The cutter shaft of a mower turns at 2,286 rpm and passes up to 98 N m from a belt pulley at the top to the blade carrier at the bottom. All that sits on it has a 25 mm bore and forms one stack, 116 mm high, which must run without play. Counted from the bottom: blade carrier 0 to 17 mm, ball bearings at 17 to 32 and 77 to 92, pulley hub 95 to 116. Spacer sleeves fill 32 to 77 and 92 to 95 mm. Carrier and hub have 8 mm keyways, 15.8 mm from the axis. The belts pull sideways with about 1.6 kN at 88 mm. Wet grass surrounds the lower end. One per machine, 400 a year.

With every bore at 25 mm, the shaft can be one plain diameter, turned from C45 bar with no shoulders. It is 114 mm long, 1 mm short of the stack at each end, so that end washers clamp the rings and not the shaft.

Each end is tapped M10, 25 mm deep, for the clamping screw. Two keyseats, 8 mm wide and 4 mm deep, lie in one line and run out at the ends, so square-ended keys of 16 and 20 mm bear over almost their full length.

The weakest section is where keyseat and tapped hole overlap. Taken as a 21 mm shaft with a 10 mm hole, it sees 57 MPa of shear at 98 N m.

The belts pull only 3.5 mm from the upper bearing's middle, so bending there is 1.6 kN × 3.5 mm = 5.6 N m. It is greatest at the lower end of the pulley hub, 7 mm from the pull: 1.6 kN × 7 mm = 11.2 N m. Keyseat and tapped hole overlap there too, and the same 21 mm shaft with a 10 mm hole sees 13 MPa of bending, little beside the shear. The shaft is blackened, which keeps the bearing fits.

CAD program (build123d, mm):

```python
"""Spindle, upright along z. The bottom of the stack, from which the brief counts, is at z = 111."""

import math
from build123d import *

SUB = Mode.SUBTRACT
SHAFT_D = 25
KEY_W = 8
KEY_H = 7
KEY_SUNK = 4
BOSS_Z = 111
SPINDLE_TOP = 227
SPINDLE_KEYS = [(BOSS_Z, 16), (SPINDLE_TOP - 20, 20)]  # DIN 6885 B, shut in by the end washers: lower end, length


def outline(corners):
    """A face through corners (x, y) or (x, y, radius)."""
    points, spans = [Vector(c[0], c[1]) for c in corners], []
    for k, c in enumerate(corners):
        p = points[k]
        if len(c) < 3 or not c[2]:
            spans.append((p, None, p))
            continue
        a, b = (points[k - 1] - p).normalized(), (points[(k + 1) % len(points)] - p).normalized()
        half = math.acos(a.dot(b)) / 2
        leg = c[2] / math.tan(half)
        spans.append((p + a * leg, p + (a + b).normalized() * (c[2] / math.sin(half) - c[2]), p + b * leg))
    edges = []
    for (start, middle, end), following in zip(spans, spans[1:] + spans[:1]):
        if middle is not None:
            edges.append(Edge.make_three_point_arc(start, middle, end))
        if (following[0] - end).length > 1e-6:
            edges.append(Edge.make_line(end, following[0]))
    face = Face(Wire(edges))
    return face if face.normal_at().Z > 0 else -face


def turned(profile):
    """A body of revolution about z through corners (r, z)."""
    with BuildPart() as p:
        with BuildSketch(Plane.XZ):
            add(outline(profile))
        revolve(axis=Axis.Z)
    return p.part


def tapped_hole(d, core, thread_depth, drill_depth):
    """The profile of a blind tapped hole from z = 0 up."""
    return [(0, 0), (d / 2, 0), (d / 2, thread_depth), (core / 2, thread_depth), (core / 2, drill_depth - core / 2 * math.tan(math.radians(20))),
            (0, drill_depth)]


SPINDLE_Z, SPINDLE_TAP, SPINDLE_DRILL = (BOSS_Z + 1, SPINDLE_TOP - 1), 25, 31
SPINDLE_SEATS = [(z + length / 2, length + KEY_W) for z, length in SPINDLE_KEYS]  # middle, length: they run out at the ends, so that each key bears all along


def spindle_profile():
    r, (z0, z1) = SHAFT_D / 2, SPINDLE_Z
    return [(0, z0), (r - 0.8, z0), (r, z0 + 0.8), (r, z1 - 0.8), (r - 0.8, z1), (0, z1)]


with BuildPart() as p:
    add(turned(spindle_profile()))
    tapped = tapped_hole(10, 8.5, SPINDLE_TAP, SPINDLE_DRILL)
    for z, way in zip(SPINDLE_Z, (1, -1)):
        add(turned([(r, z + way * depth) for r, depth in tapped]), mode=SUB)
    for z, length in SPINDLE_SEATS:
        with BuildSketch(Plane.YZ.offset(SHAFT_D / 2 - KEY_SUNK)), Locations((0, z)):
            SlotOverall(length, KEY_W, rotation=90)
        extrude(amount=KEY_H, mode=SUB)

result = p.part
```
